This piece turns light from an encoder's slotted disc into clean signals. It is fixed to the face of a light detector, 9 mm square, centred 17 mm from the shaft's axis and 0.8 mm above the disc. Half the light must pass when slots line up, and almost none half a pitch later.

The disc has 125 slots, 0.45 mm wide, between radii of 16.2 and 19.2 mm, and one index slot from 13.8 to 15.2 mm. The detector has five cells: two pairs, left and right of its radial centre line, one pair further out than the other, and a single cell on the line nearest the axis. The controller needs two signals a quarter pitch apart, each with its opposite, and the index.

It stands still, in a closed can that may be knocked. One per encoder, 500 encoders a year.

Each cell needs its own window, shifted against the disc's pitch of 2.88°. The outer pair looks through slots at 0 and 1/2 pitch, the inner pair at 1/4 and 3/4. Cells half a pitch apart can be compared with each other, so a fading lamp shifts both alike.

These four windows have two slots each, 0.45 mm wide like the disc's, so they shut almost fully half a pitch later. Two slots pass more light than one and average small errors. They are 1.3 mm long: the outer ones run from radius 17.9 to 19.2 mm, the inner ones from 16.2 to 17.5 mm, with 0.4 mm of steel between the rows. The index slot copies the disc's.

The outline matches the detector, 9 mm square with 0.5 mm corners. Hard stainless foil, 0.2 mm thick, survives knocks and leaves 0.6 mm to the disc. All windows are laser-cut in one program, which keeps their phases true.

The square also fits the detector the other way up, which would swap the outer pair's phases and reverse the count. The slots show the right way: seen from the disc, with the index slot at the bottom, the outer window nearer the centre line lies on the right. Its first slot is 0.47 mm from the line, the left one's 0.93 mm, so this is checked under a magnifier before the glue sets.

The model, in CadQuery:

```python
"""Mask. The origin lies on the shaft's axis, 0.6 mm above the disc, in the face toward it.
Glued on the other way up, the mask would reverse the count."""

import cadquery as cq

FOIL = 0.2
LINES = 125
TRACK, INDEX_TRACK, LINE_W = (16.2, 19.2), (13.8, 15.2), 0.45
OPTIC_R = 17
DETECTOR_W = 9


def lines(track, first, count):
    """Radial slots between two radii."""
    pitch = 360 / LINES
    return (
        cq.Workplane("XY")
        .polarArray(sum(track) / 2, first * pitch, pitch, count, fill=False)
        .slot2D(track[1] - track[0], LINE_W)
        .extrude(FOIL)
    )


def mask_fields():
    """Four fields of two lines, at 0, 1/2, 1/4 and 3/4 of a pitch, and the index."""
    inner, outer = (TRACK[0], TRACK[0] + 1.3), (TRACK[1] - 1.3, TRACK[1])
    fields = [(outer, -2), (outer, 0.5), (inner, -1.75), (inner, 0.75)]
    return [(track, first, 2) for track, first in fields] + [(INDEX_TRACK, 0, 1)]


mask = (
    cq.Workplane("XY")
    .center(OPTIC_R, 0)
    .rect(DETECTOR_W, DETECTOR_W)
    .extrude(FOIL)
    .edges("|Z")
    .fillet(0.5)
)
for track, first, count in mask_fields():
    mask = mask.cut(lines(track, first, count))

result = mask
```
